A sheet-metal box on a robot's elbow holds the connectors for four motors, and this part closes its top against splashes, dust and glaze mist. Measured from the middle of the opening, the box has two outward lips that reach from 46 to 64 mm on either side and are 90 mm long. Each lip has two holes for M4 screws, 57.5 mm out and 32 mm either way along, with nuts beneath. The two end walls between the lips have no fixings, yet a rubber gasket 1.5 mm thick must be pressed to 1.25 mm all round. Fitters open the box whenever they replace a motor lead. Output is 400 robots a year.

The lid is a flat plate of 128 x 90 mm that ends flush with the lips. Its corners are rounded to 4 mm, so they don't catch a fitter's sleeve or a cable. Four 4.5 mm holes match the lips.

Thickness matters at the two ends, where the lid must press the gasket across 115 mm between screws. Stiffness rises with the cube of thickness, so 2.66 mm sheet is 5.6 times as stiff as 1.5 mm. Folded edges could stiffen a thinner lid, but they would need bending and would overhang the lips where the nuts are reached. Whether the ends seal fully still needs a splash test.

Stainless 304 resists the mist without paint that repeated opening would chip. The laser cuts outline and holes in one pass, and the part is the same from either face.

CAD program (FreeCAD, mm):

```python
"""Cable box lid."""

import FreeCAD as App
import Part
from FreeCAD import Vector

CLEARANCE = {3: 3.4, 4: 4.5, 5: 5.5, 6: 6.6, 8: 9, 10: 11, 12: 13.5, 16: 17.5}


def corners(x, y):
    return [(x, y), (-x, y), (-x, -y), (x, -y)]


CAP_T = 2.66
BOX_T = CAP_T
BOX_X = (16, 108)
BOX_HALF_Y = 45
BOX_LIP = 18
LID_POINTS, LID_HALF = corners((BOX_X[1] - BOX_X[0]) / 2 + 11.5, 32), ((BOX_X[1] - BOX_X[0]) / 2 + BOX_LIP, BOX_HALF_Y)

lid = Part.makeBox(2 * LID_HALF[0], 2 * LID_HALF[1], BOX_T, Vector(-LID_HALF[0], -LID_HALF[1], 0))
lid = lid.makeFillet(4, [e for e in lid.Edges if e.BoundBox.ZLength > BOX_T / 2])
lid = lid.cut([Part.makeCylinder(CLEARANCE[4] / 2, BOX_T + 2, Vector(x, y, -1)) for x, y in LID_POINTS])

result = lid
Part.show(result)
```
